A 9 kg battery lies on the flat floor of a robot's drive base, and something must keep it from sliding lengthwise. The same part serves both ends, so four are needed a year.

Measure from the battery's end face. A foam pad, 100 mm wide and 25 mm high, is glued to your part and squeezed to 3 mm against the battery, with its middle 20 mm above the floor. The floor has two M5 threads, 19 mm out and 30 mm to each side of the centre line, reached from above. At the tighter end the chassis wall is 33 mm away. At the other end the battery's plug sits from 68 mm up and must stay free.

Load: 440 N on the pad, for a 5 g knock against a door frame. The one at the plug's end comes off whenever the battery is changed.

A plain angle does this: one leg faces the battery and the other is screwed to the floor. It is laser cut from 2 mm S235, bent once and zinc plated.

The upright is 100 mm wide and 40 mm high. That backs the whole pad and stays well below the plug. The width is also what lets thin sheet carry the knock. Taking the load's full height, 440 N × 20 mm = 8.8 N m on a section of 100 × 2²/6 = 67 mm³ gives 132 MPa, against a yield of 235.

The foot points away from the battery, so both screws can be reached from above without moving it. It is 25 mm long, which ends 28 mm from the battery and clears the wall at 33. Two 5.5 mm holes lie 16 mm from the upright's face, 60 mm apart, so the screws also resist twisting.

CAD program (FreeCAD, mm):

```python
"""Battery stop. x runs away from the battery and starts at the upright's face, 3 mm from the battery's end; z is the height above the ground, so the floor lies at z = 72."""

import math
import FreeCAD as App
import Part
from FreeCAD import Vector

CHASSIS_LOW = 70
TUB_T = 2
TUB_FLOOR = CHASSIS_LOW + TUB_T
STOP_W = 100
STOP_H = 40
STOP_BOLTS = ((16, -30), (16, 30))
CLEAR = {2: 2.4, 3: 3.4, 4: 4.5, 5: 5.5, 6: 6.6, 8: 9}


def folded(length, height, t):
    """The edge view (x, z) of an angled sheet with its outer corner at the origin; the inside radius is one thickness."""
    bend = 2 * t  # outside radius, and the distance of the bend's centre from both outer faces

    def on_bend(radius):
        offset = bend - radius * math.sqrt(0.5)
        return Vector(offset, 0, offset)

    outer = Part.Arc(Vector(0, 0, bend), on_bend(bend), Vector(bend, 0, 0))
    inner = Part.Arc(Vector(bend, 0, t), on_bend(t), Vector(t, 0, bend))
    edges = [
        Part.LineSegment(Vector(0, 0, height), Vector(0, 0, bend)).toShape(),
        outer.toShape(),
        Part.LineSegment(Vector(bend, 0, 0), Vector(length, 0, 0)).toShape(),
        Part.LineSegment(Vector(length, 0, 0), Vector(length, 0, t)).toShape(),
        Part.LineSegment(Vector(length, 0, t), Vector(bend, 0, t)).toShape(),
        inner.toShape(),
        Part.LineSegment(Vector(t, 0, bend), Vector(t, 0, height)).toShape(),
        Part.LineSegment(Vector(t, 0, height), Vector(0, 0, height)).toShape(),
    ]
    return Part.Face(Part.Wire(edges))


profile = folded(STOP_BOLTS[0][0] + 9, STOP_H, TUB_T)
profile.translate(Vector(0, -STOP_W / 2, TUB_FLOOR))
stop = profile.extrude(Vector(0, STOP_W, 0))

holes = [Part.makeCylinder(CLEAR[5] / 2, TUB_T + 2, Vector(x, y, TUB_FLOOR - 1)) for x, y in STOP_BOLTS]
stop = stop.cut(holes)

result = stop
Part.show(result)
```
